- Top closure of a dispensing robot's upright axis and of the motor housing behind it. Datum: middle of the axis housing's back, at its top end; x across, y rearward, z up.
- The axis housing is 94 wide and reaches forward to y -56. It has M4 threads at x ±40, y -10.
- The motor housing is 80 wide and reaches back to y 60. It hangs from this piece on M3 screws at x ±35.5, y 4.5 and 55.5.
- A chain bracket stands directly behind y 60.
- A front cover is screwed on at y -56 with M3 at x ±15, z 4.
- Drips of glue fall on it. Load: the motor housing and a 20 N pull from the cable chain.
- One per robot, 300 robots a year.

One flat plate closes both housings and also ties them together. It is laser-cut from 6061-T6, and the holes are drilled in a jig. No bend or machined pocket is needed.

The outline follows the axis housing at 94 x 56 mm, then narrows to a tail of 84 x 60 mm. The tail overhangs the motor housing by 2 mm on each side, so drips fall clear of the joint. Its rear edge stops flush at y 60, in front of the chain's bracket.

The front cover's screws enter the plate's edge, and this sets the thickness. At 8 mm, an M3 thread has 2.5 mm of metal above and below it. The threads are 7.5 mm deep.

The six holes from above are plain clearance holes. Corners have a 1.5 mm radius, since hands reach here.

The part in FreeCAD (millimetres):

```python
"""Z cap."""

import FreeCAD as App
import Part
from FreeCAD import Vector

Z_W = 94
Z_D = 56
Z_CAP_T = 8
Z_PORT = (40, 10)
Z_COVER_SCREW = 15
BOX_W = 80
BOX_D = 60
BOX_BOSS = 9
DOWN = Vector(0, 0, -1)
REAR = Vector(0, 1, 0)
BOTH = (-1, 1)
COARSE = {3: 0.5, 4: 0.7, 5: 0.8, 6: 1}
CLEARANCE = {3: 3.4, 4: 4.5, 5: 5.5, 6: 6.6}


def clear(size, at, along, depth):
    return rods(CLEARANCE[size], at, along, depth)


def tapped(size, at, along, depth):
    """A blind one is drilled three pitches deeper than its thread."""
    pitch = COARSE[size]
    return rods(size - pitch, at, along, depth + 3 * pitch) + rods(size, at, along, depth)


def rods(d, at, along, length):
    """Cylinders that start at the given points."""
    return [Part.makeCylinder(d / 2, length, Vector(*p), along) for p in at]


def corners(pitch, z=0, middle=(0, 0)):
    return [(middle[0] + i * pitch[0] / 2, middle[1] + j * pitch[1] / 2, z) for i in BOTH for j in BOTH]


Z_CAP_SCREWS = [(i * Z_PORT[0], -Z_PORT[1], Z_CAP_T) for i in BOTH]
BOX_PORTS = corners((BOX_W - BOX_BOSS, BOX_D - BOX_BOSS), Z_CAP_T, (0, BOX_D / 2))
Z_CAP_HOLES = (
    clear(4, Z_CAP_SCREWS, DOWN, Z_CAP_T)
    + tapped(3, [(i * Z_COVER_SCREW, -Z_D, Z_CAP_T / 2) for i in BOTH], REAR, 7.5)
    + clear(3, BOX_PORTS, DOWN, Z_CAP_T)
)


def z_cap_blank():
    x_foot = Z_W / 2
    x_box = (BOX_W + 4) / 2
    points = [
        (-x_foot, -Z_D),
        (x_foot, -Z_D),
        (x_foot, 0),
        (x_box, 0),
        (x_box, BOX_D),
        (-x_box, BOX_D),
        (-x_box, 0),
        (-x_foot, 0),
    ]
    outline = Part.makePolygon([Vector(x, y, 0) for x, y in points + points[:1]])
    blank = Part.Face(outline).extrude(Vector(0, 0, Z_CAP_T))
    upright = [e for e in blank.Edges if e.BoundBox.ZLength > Z_CAP_T / 2]
    return blank.makeFillet(1.5, upright)


cap = z_cap_blank()
for hole in Z_CAP_HOLES:
    cap = cap.cut(hole)

result = cap
Part.show(result)
```
